Design the pin on which a lighter's snuffer cap, spark wheel and gas lifter all turn. From the centre plane, the cast body has a 2.45 mm bore on each side from 5.5 to 7.1 mm, ending in a 3.5 mm spot face. Between them sit the lifter's arms (2.5 mm holes, 4.35 to 5.15 mm out), the cap's cheeks (2.5 mm holes, 3.8 to 4.2 mm out), a pawl (2.5 mm hole) and the wheel (2.55 mm bore). The pin goes in from one side after all of these, and an M1.6 x 0.35 screw with a 3 mm shank and a 3.3 mm head then closes the far end. Tightening it must not draw the flanks together. If the cap jams during a hard squeeze, its two cheeks load the pin with 50 N in all. It is handled daily, and 100,000 are made a year.

A plain 2.4 mm shank runs in all these holes with 0.05 to 0.15 mm of play. It is 14.3 mm long under the head, 0.1 mm more than the 14.2 mm between the spot faces, so the screw seats on the pin and the flanks stay free.

The weakest section is at the tapped end, where the 1.6 mm thread runs in past the cap's cheek. There 25 N acts about 2.3 mm from the middle of the bearing: 58 N mm on a section modulus of 1.09 mm³ gives 53 MPa, low for steel. The thread is 3.7 mm deep, and the hole is drilled on to 4.8 mm for the tap's lead.

The head is a 3.3 mm dome that fits the spot face, slotted so that a second screwdriver can hold the pin while the screw is tightened. It is cold-headed in C10C steel, drilled, tapped and nickelled.

CAD program (OpenSCAD, mm):

```openscad
// Axle. z = 0 is the underside of the head, 7.1 mm from the body's centre plane, and the shank runs toward -z.

$fn = 96;

PIVOT_D = 2.4;
AXLE_SPAN = 14.2;
END_PLAY = 0.1;
HEAD_D = 3.3;
HEAD_H = 0.9;
HEAD_RIM = 0.35;
HEAD_SLOT = 0.4;
HEAD_SLOT_DEEP = 0.45;
PIVOT_THREAD = 1.6;
PIVOT_PITCH = 0.35;
PIVOT_TAPPED = 3.7;
PIVOT_DRILLED = 4.8;
TANK_D = 16;
EDGE = 0.2;

eps = 0.01;

module rod(d, z0, z1) {
    translate([0, 0, z0])
        cylinder(d = d, h = z1 - z0);
}

module slot(width, deep, z) {
    translate([0, 0, z])
        cube([TANK_D, width, 2 * deep], center = true);
}

module domed_head() {
    rise = HEAD_H - HEAD_RIM;
    radius = (pow(HEAD_D / 2, 2) + pow(rise, 2)) / (2 * rise);
    angle = asin(HEAD_D / 2 / radius);
    steps = 24;

    difference() {
        rotate_extrude()
            polygon(concat(
                [[0, 0], [HEAD_D / 2, 0], [HEAD_D / 2, HEAD_RIM]],
                [for (i = [steps - 1 : -1 : 1])
                    let (a = angle * i / steps)
                    [radius * sin(a), HEAD_H - radius + radius * cos(a)]],
                [[0, HEAD_H]]
            ));
        slot(HEAD_SLOT, HEAD_SLOT_DEEP, HEAD_H);
    }
}

span = AXLE_SPAN;

end = -span - END_PLAY;

module pivot() {
    difference() {
        union() {
            // shank with a chamfered end, sunk into the head by eps
            hull() {
                rod(PIVOT_D - 2 * EDGE, end, eps);
                rod(PIVOT_D, end + EDGE, eps);
            }
            domed_head();
        }
        rod(PIVOT_THREAD, end - eps, end + PIVOT_TAPPED);
        rod(PIVOT_THREAD - PIVOT_PITCH, end - eps, end + PIVOT_DRILLED);
    }
}

pivot();
```
